We need the front closure of a router spindle. It holds the front bearings in their housing and keeps fine wood dust out; there is no flood coolant. Heights are from the housing's front face, forward positive.

- Housing: 32 mm bore. Four M3 threads, 8.5 mm deep, lie on a 40 mm circle, 90 degrees apart. Six other screws sit in recesses that begin at a radius of 24.7 mm and must stay reachable.
- Bearing: its face is at -2 mm. The outer ring, 26.3 to 32 mm across, has to be clamped. The inner ring, up to 20.7 mm, spins.
- Locknut, spinning at up to 24,000 rpm: 19 mm across from -2 to 6.5 mm, then a 28 mm disc up to 11.5 mm.
- A spanner needs the shaft free from 14 mm forward.
- The cutter pulls with 110 N. Springs take 100 N of it and this part the rest.
- Outside metal, handled in a workshop. 3,000 a year.

A rubbing seal on the 19 mm nut would run at 0.019 x 3.14 x 400 = 24 m/s, and would heat and wear. The cover seals by narrow gaps instead. Its 19.6 mm bore leaves 0.3 mm round the nut, and a recess leaves 0.3 mm behind the disc and up to 1 mm around it. The recess flares from 28.6 to 30.1 mm, so dust thrown off the disc leaves forward.

A 31.9 mm spigot enters the housing and presses on the outer ring. It is 2.02 mm long, so it clamps the ring before the cover's face seats, and it is ground to suit its bearings at assembly. Inside the spigot the metal is cut back to 27.5 mm across, which keeps it 1 mm off the spinning inner ring.

At 48 mm across, the cover leaves the housing's six screws free. It is 12 mm high, just past the disc and short of the spanner. Four recesses sink its own screw heads.

It is C45, turned with spigot, face and bore in one chucking so that they run true, then nickel plated against rust.

The model, in build123d:

```python
"""Nose cover."""

from math import cos, radians, sin
from build123d import *

NOSE_D = 48
NOSE_H = 12
EDGE, LEAD_IN = 0.3, 0.5  # chamfers
FRONT_D = 32
INNER_LAND_D = 19
OUTER_LAND_D = 27.5
RING_PLAY = 0.1
NOSE_SPIGOT_H = 2
FLINGER_D = 28
FLINGER_AT = 8.5
FLARE = 1.5
COLLAR_H, LABYRINTH, NIP = 1, 0.3, 0.02
NOSE_SCREWS, NOSE_SCREW_R, NOSE_SCREW_ANGLE = 4, 20, 45
M3_CLEAR = 3.4
M3_HEAD_HOLE = 6.2
M3_HEAD_DEPTH = 3.3
UP = (Align.CENTER, Align.CENTER, Align.MIN)


def polar(r, angle, z=0):
    return (r * cos(radians(angle)), r * sin(radians(angle)), z)


def barrel(d, start, end, mode=Mode.ADD):
    with Locations((0, 0, start)):
        Cylinder(d / 2, end - start, align=UP, mode=mode)


def bore(d, start, end):
    barrel(d, start, end, Mode.SUBTRACT)


def cone(d_start, d_end, start, end, mode=Mode.ADD):
    with Locations((0, 0, start)):
        Cone(d_start / 2, d_end / 2, end - start, align=UP, mode=mode)


def rims(piece, *places):
    """The circular edges about the axis at these (diameter, height)."""
    circles = piece.edges().filter_by(GeomType.CIRCLE)
    return [e for e in circles for d, z in places if abs(2 * e.radius - d) + (e.arc_center - Vector(0, 0, z)).length < 1e-3]


NOSE_HOLES = [polar(NOSE_SCREW_R, NOSE_SCREW_ANGLE + 360 / NOSE_SCREWS * k) for k in range(NOSE_SCREWS)]

tip = -NOSE_SPIGOT_H - NIP  # ground to suit, so that it clamps the outer rings before the face seats
recess = FLINGER_D + 2 * LABYRINTH
with BuildPart() as cover:
    barrel(NOSE_D, 0, NOSE_H)
    barrel(FRONT_D - RING_PLAY, tip, 0)
    bore(INNER_LAND_D + 2 * LABYRINTH, tip, NOSE_H)
    bore(OUTER_LAND_D, tip, COLLAR_H - NOSE_SPIGOT_H)
    cone(recess, recess + FLARE, FLINGER_AT - NOSE_SPIGOT_H - LABYRINTH, NOSE_H, Mode.SUBTRACT)  # flares, so that what is flung off leaves forward
    chamfer(rims(cover, (NOSE_D, 0), (FRONT_D - RING_PLAY, tip)), EDGE)
    chamfer(rims(cover, (NOSE_D, NOSE_H)), LEAD_IN)
    with Locations((0, 0, NOSE_H)), Locations(*NOSE_HOLES):
        CounterBoreHole(M3_CLEAR / 2, M3_HEAD_HOLE / 2, M3_HEAD_DEPTH, NOSE_H)

result = cover.part
```
